A safety scanner of 0.25 kg sits on the front ledge of a towing vehicle, in a cradle of 2 mm steel sheet. The part wanted here joins the cradle to the ledge, and lets scanner and cradle come off as one unit.

Measured from the scanner's centre, x across and y to the rear:
- The ledge has M4 threads at x ±40, y -23 and y 11. It is flat from y -39 to y 32.
- The cradle's base covers x ±32, y -29 to 13, and stays on the part for good. Its sides stand upright at x ±32.
- The scanner's underside is 6 mm above the ledge; the cradle's 2 mm floor lies in that space too.
- Screws must be reached from above with the scanner in place.
- Load: only the shaking of a vehicle on a shop floor. Dry indoor air. 300 a year.

Nothing here needs strength; the part needs to be flat, low and easy to weld to. I laser-cut it from 2 mm S235. The cradle is welded on, and the two are powder-coated together. With the cradle's 2 mm floor, 2 mm of air stays below the scanner.

The plate is 92 mm wide, so it stands out 14 mm on each side of the 64 mm cradle. The four screws sit on these margins. An M4 socket head is 7 mm across, which leaves 4.5 mm between head and cradle wall, and a key comes straight down beside the scanner. From hole to plate edge there is 3.75 mm of steel.

It is 60 mm deep, from y -30 to y 30, and so stays on the flat of the ledge. The holes are 4.5 mm, which gives the threads in the ledge some play. The corners are rounded to 4 mm.

The part in FreeCAD (millimetres):

```python
"""Scanner foot."""

import FreeCAD as App
import Part
from FreeCAD import Vector

THIN = 2
CLEAR = {3: 3.4, 4: 4.5, 5: 5.5, 6: 6.6, 8: 9, 10: 11}  # ISO 273 medium
SIDES = (1, -1)  # left, right
SCANNER_FOOT, CRADLE_SCREWS = (92, 60, THIN), [(s * 40, y) for s in SIDES for y in (-23, 11)]


def drill(shape, z, points, diameter, depth):
    holes = [Part.makeCylinder(diameter / 2, depth, Vector(x, y, z - depth)) for x, y in points]
    return shape.cut(holes)


def block(size, radius, z=0):
    """A box with round upright edges, standing on z."""
    x, y, height = size
    box = Part.makeBox(x, y, height, Vector(-x / 2, -y / 2, z))
    upright = [e for e in box.Edges if e.BoundBox.ZLength > height / 2]
    return box.makeFillet(radius, upright)


foot = block(SCANNER_FOOT, 4)
foot = drill(foot, THIN, CRADLE_SCREWS, CLEAR[4], THIN)

result = foot
Part.show(result)
```
